Turning at 24,000 rpm, this shaft carries a router spindle's rotor, fan and ER20 collet (ISO 15488, M25x1.5 nut, shanks to 13 mm). Behind its nose face, in mm, sit: a clamping nut, M25x1.5 with a 25.02 pilot bore 5.5 long, at 26.5 to 44.5; two 25 mm bore bearings with spacer, to 76.5; the rotor core, bore 22, at 108.5 to 193.5; a 15 mm bore bearing at 225.5 to 234.5, then its M15x1 nut, 8 wide; and a fan hub, bore 11 with flats 9 apart, at 244.5 to 264, held by an M8 nut. The cutter pushes 300 N sideways, 35 beyond the nose; users pull the collet nut to 80 N·m against a spanner on the shaft, and the taper may run out by 0.01 mm.

Everything must run true to the bearings, so this is one piece of 42CrMo4, turned, nitrided and ground, with relief grooves where the wheel runs out.

Diameters rise from the tail to a 30 mm collar behind the front bearings, so rotor, bearings and fan slide on from their own ends to a shoulder. The rotor seat is 22.04 mm, for a shrink fit.

The taper runs into a 13.25 mm bore, 40 mm deep, which clears a 13 mm shank. Bending peaks at the 23 mm neck over this bore: 300 × 74 / 1,063 = 21 MPa.

Spanner flats 21 mm apart and 12 mm long lie between clamping nut and nose thread. Taken as a 21 mm tube over the 16 mm taper, 80 N·m gives 66 MPa there. Two smaller flats at the tail drive the fan.

The M25 and M15 thread crests are 0.06 mm under size, so the bearings slide over them.

CAD program (FreeCAD, mm):

```python
"""Shaft. Its axis is Z, toward the nose; the nose face lies at z = 241.5, and names that end in _Y are places along Z."""

from math import radians, tan

import FreeCAD as App
import Part
from FreeCAD import Vector

CORE_Y = 48
CORE_L = 85
ROTOR_BORE = 22
ROTOR_SHRINK = 0.04
FRONT_BORE = 25
FRONT_B = 12
FRONT_Y = 165
SPACER_L = 8
MAZE_STEPS = [(32, 5.5), (38, 8.5), (42, 18)]
PILOT_L = 5.5
RUN_OUT = 3
MAZE_Y = FRONT_Y + 2 * FRONT_B + SPACER_L
MAZE_L = MAZE_STEPS[-1][1]
REAR_BORE = 15
REAR_B = 9
REAR_Y = 7
LOCK_B = 8
FAN_HUB_L = 19.5
TAIL_D, TAIL_FLATS, TAIL_PLAY, FLATS_PLAY = 11, 9, 0.02, 0.06
STUD_D, STUD_ROOT, STUD_L, STUD_CENTRE, STUD_SUNK = 8, 6.2, 10.5, 3, 2  # M8
STEP_Y = REAR_Y + REAR_B
FAN_HUB_Y = REAR_Y - LOCK_B - 2
FAN_NUT_Y = FAN_HUB_Y - FAN_HUB_L
STUD_Y, TAIL_Y = FAN_NUT_Y + STUD_SUNK, FAN_NUT_Y - STUD_L
REAR_STEP_D = 19
ROTOR_STEP_D = 25.5
FRONT_STEP_D = 30
CREST = 0.06  # the M15 and M25 threads are 6g, so much under size: the bearings slide over them
LEAD_IN, LEAD_IN_L = 0.4, 0.75  # a 15 degree cone begins each journal
NOSE_Y = 241.5
ER_D = 20
ER_ANGLE = 8
ER_THREAD = 25
ER_THREAD_L = 14
TOOL_BORE, TOOL_DEPTH, NECK_D, NECK_FLATS, FLATS_L, RELIEF_W = 13.25, 40, 23, 21, 12, 2


def slope(degrees):
    return tan(radians(degrees))


ER_DEPTH = (ER_D - TOOL_BORE) / 2 / slope(ER_ANGLE)  # the taper runs into the bore that clears a 13 mm shank
SHAFT_CENTRE = [(0, TAIL_Y + STUD_CENTRE / 2 / slope(30)), (STUD_CENTRE, TAIL_Y)]
SHAFT_STUD, STUD_RELIEF = [(STUD_ROOT, TAIL_Y), (STUD_D, TAIL_Y + 0.9), (STUD_D, STUD_Y)], (STUD_ROOT, STUD_Y - RELIEF_W, STUD_Y)
FAN_SEAT = [(TAIL_D - 1, STUD_Y), (TAIL_D - TAIL_PLAY, STUD_Y + 0.5), (TAIL_D - TAIL_PLAY, FAN_HUB_Y)]
REAR_THREAD = [(13.6, FAN_HUB_Y), (REAR_BORE - CREST, FAN_HUB_Y + 0.7), (REAR_BORE - CREST, REAR_Y - 1)]
REAR_JOURNAL = [(REAR_BORE - LEAD_IN, REAR_Y + 0.3), (REAR_BORE, REAR_Y + 0.3 + LEAD_IN_L), (REAR_BORE, STEP_Y), (REAR_STEP_D, STEP_Y)]
ROTOR_SEAT = [(REAR_STEP_D, CORE_Y - 6), (ROTOR_BORE + ROTOR_SHRINK, CORE_Y - 1), (ROTOR_BORE + ROTOR_SHRINK, CORE_Y + CORE_L)]
SHAFT_COLLAR = [(ROTOR_STEP_D, CORE_Y + CORE_L), (ROTOR_STEP_D, FRONT_Y - 12), (FRONT_STEP_D, FRONT_Y - 8)]
PILOT_Y = MAZE_Y + PILOT_L
FRONT_JOURNAL = [(FRONT_STEP_D, FRONT_Y), (FRONT_BORE, FRONT_Y), (FRONT_BORE, PILOT_Y - LEAD_IN_L), (FRONT_BORE - LEAD_IN, PILOT_Y)]
SHAFT_NOSE = [(ER_THREAD - CREST, PILOT_Y + RUN_OUT - 1), (ER_THREAD - CREST, NOSE_Y - 1), (ER_THREAD - 2, NOSE_Y)]  # both threads lie on one helix
SHAFT_RELIEFS = [(TAIL_D - 0.4, FAN_HUB_Y - RELIEF_W, FAN_HUB_Y), (13.5, REAR_JOURNAL[0][1] - RELIEF_W, REAR_JOURNAL[0][1]),
                 (REAR_BORE - 0.4, STEP_Y - RELIEF_W, STEP_Y), (ROTOR_BORE - 0.4, CORE_Y + CORE_L - RELIEF_W, CORE_Y + CORE_L),
                 (FRONT_BORE - 0.4, FRONT_Y, FRONT_Y + RELIEF_W), (NECK_D, PILOT_Y, PILOT_Y + RUN_OUT), (NECK_D, MAZE_Y + MAZE_L, NOSE_Y - ER_THREAD_L)]
FLATS_Y = (MAZE_Y + MAZE_L + NOSE_Y - ER_THREAD_L) / 2


def turned(outline):
    """A solid of revolution about Z from (diameter, z) points."""
    points = [Vector(0, d / 2, z) for d, z in outline]  # the seam lies on +Y, where the flats cut it away
    profile = Part.Face(Part.makePolygon(points + points[:1]))
    return profile.revolve(Vector(0, 0, 0), Vector(0, 0, 1), 360)


def ring(outside, inside, start, end):
    return turned([(inside, start), (outside, start), (outside, end), (inside, end)])


shaft = turned([*SHAFT_CENTRE, *SHAFT_STUD, *FAN_SEAT, *REAR_THREAD, *REAR_JOURNAL, *ROTOR_SEAT, *SHAFT_COLLAR, *FRONT_JOURNAL, *SHAFT_NOSE,
                (ER_D, NOSE_Y), (TOOL_BORE, NOSE_Y - ER_DEPTH), (TOOL_BORE, NOSE_Y - TOOL_DEPTH), (0, NOSE_Y - TOOL_DEPTH)])
for root, start, end in [STUD_RELIEF, *SHAFT_RELIEFS]:
    shaft = shaft.cut(ring(root + 3, root, start, end))
for across, middle, length in ((NECK_FLATS, FLATS_Y, FLATS_L), (TAIL_FLATS - FLATS_PLAY, FAN_HUB_Y - FAN_HUB_L / 2, FAN_HUB_L)):
    for y in (across / 2, -across / 2 - 4):
        shaft = shaft.cut(Part.makeBox(NECK_D, 4, length, Vector(-NECK_D / 2, y, middle - length / 2)))

result = shaft.removeSplitter()
Part.show(result)
```
